Behind the condenser of a bench chiller stands a piece that makes the fan draw its air through the fins, carries the 0.95 kg fan and the 1.5 kg condenser, and helps to prop a deck with about 10 kg on it; we make 1,500 chillers a year. Taking the fan's mounting face as datum, the fins end 28 mm in front, and the condenser's end plates, 161.55 mm apart over their outer faces, end 3.5 mm in front and have M4 threads 15 mm in front, at 41.3 and 227.3 mm above the base. The fan has a 144 mm air bore centred 134.3 mm above the base and 4.5 mm holes 81 mm above and below that centre; the deck is 269.3 mm above the base, and M4 studs in the base and 4.5 mm holes in the deck lie 13 mm behind the datum, 60 mm either side of the middle.

The piece has to seal, hold and prop, so it is a full-height wall with a flange on each edge, laser cut and bent from 1.5 mm galvanised DX51D.

The side flanges turn forward and fit over the condenser's end plates, which closes the sides of the air path. The top and bottom flanges turn back, where the base nuts can be reached under the fan. All four are 24 mm deep.

The wall's front face is 26.5 mm behind the fins. That space lets air from the fins' corners reach the 144 mm opening; with the fan close up, it would mostly cool the middle.

The opening leaves only 7.3 mm of flat sheet on each side, so the side flanges carry the deck there. Even with all 100 N on this piece, the two strips of about 48 mm² see 1 MPa of plain compression. The deck screws press about 22 mm behind the strips' centroid, and that bending brings the peak in them to about 5 MPa, still very little for steel.

Holes of 5.4 mm take clinch nuts for the fan and deck screws, which are driven from behind and above. The holes for the base studs and end plates are 4.5 mm.

The part in FreeCAD (millimetres):

```python
"""Shroud. The fan's mounting face is z = 0, with +z forward to the fins; y is up, and the base's top is at y = 18.7."""

import FreeCAD as App
import Part
from FreeCAD import Vector
import math

HALF = 113
FOOT = 16
T, CHASSIS_T = 1.2, 1.5
BASE_Z = FOOT + T
FLOOR = BASE_Z + CHASSIS_T
CLEAR4 = 4.5
CLINCH4 = 5.4
DECK_Z = 288
FIN_X = -84
FIN_T, FIN_PITCH, FINS = 0.15, 2.2, 73
FIN_END = FIN_X + (FINS - 1) * FIN_PITCH + FIN_T
SHROUD_X, SHROUD_Y, SHROUD_FLANGE = (FIN_X + FIN_END) / 2, 84, 24
SHROUD_HALF = (FIN_END - FIN_X) / 2 + 2 * CHASSIS_T
SHROUD_SCREWS = [(69, 60), (69, 246)]
SHROUD_FEET = [(SHROUD_X + s * 60, SHROUD_Y + 13) for s in (-1, 1)]
FAN_Z = 153
FAN_BORE = 144
FAN_HOLES = [(0, -81), (0, 81)]
Z = Vector(0, 0, 1)


def holes(d, places, axis=Z, t=3):
    return [Part.makeCylinder(d / 2, t, Vector(*place), axis) for place in places]


def cross_holes(d, places, x0=-HALF, x1=HALF):
    """Holes along x, at (y, z)."""
    return holes(d, [(x0, y, z) for y, z in places], Vector(1, 0, 0), x1 - x0)


def flange(start, end, t, height):
    """Bends a flange up (down if negative) from a sheet that lies left of the edge; inside radius t."""
    start, end = Vector(*start), Vector(*end)
    edge = end - start
    out = edge.cross(Z).normalize()
    up = Z if height > 0 else Z * -1
    top = abs(height) - t / 2

    def at(u, v):
        return start + Z * (t / 2) + out * u + up * v

    def bend(r):
        c = r * math.sqrt(0.5)
        return Part.Arc(at(0, 1.5 * t - r), at(c, 1.5 * t - c), at(r, 1.5 * t)).toShape()

    section = Part.Wire([
        bend(2 * t),
        Part.makeLine(at(2 * t, 1.5 * t), at(2 * t, top)),
        Part.makeLine(at(2 * t, top), at(t, top)),
        Part.makeLine(at(t, top), at(t, 1.5 * t)),
        bend(t),
        Part.makeLine(at(0, t / 2), at(0, -t / 2)),
    ])
    return Part.Face(section).extrude(edge)


def tray(half, y0, y1, t, sides, near, far):
    """A sheet by its outside sizes, with flanges of the given heights and open corners."""
    x, y0, y1 = half - 2 * t, y0 + 2 * t, y1 - 2 * t
    sheet = Part.makeBox(2 * x, y1 - y0, t, Vector(-x, y0, 0))
    flanges = [
        flange((x, y0, 0), (x, y1, 0), t, sides),
        flange((-x, y1, 0), (-x, y0, 0), t, sides),
        flange((-x, y0, 0), (x, y0, 0), t, near),
        flange((x, y1, 0), (-x, y1, 0), t, far),
    ]
    return sheet.multiFuse(flanges).removeSplitter()


part = tray(SHROUD_HALF, FLOOR, DECK_Z, CHASSIS_T, SHROUD_FLANGE, -SHROUD_FLANGE, -SHROUD_FLANGE)
cuts = holes(FAN_BORE, [(0, FAN_Z, 0)])
cuts += holes(CLINCH4, [(x, FAN_Z + z, 0) for x, z in FAN_HOLES])
cuts += cross_holes(CLEAR4, [(z, SHROUD_Y - y) for y, z in SHROUD_SCREWS])
for d, z in (CLEAR4, FLOOR + CHASSIS_T), (CLINCH4, DECK_Z):
    cuts += holes(d, [(x - SHROUD_X, z, SHROUD_Y - y) for x, y in SHROUD_FEET], Vector(0, -1, 0))

result = part.cut(cuts).removeSplitter()
Part.show(result)
```
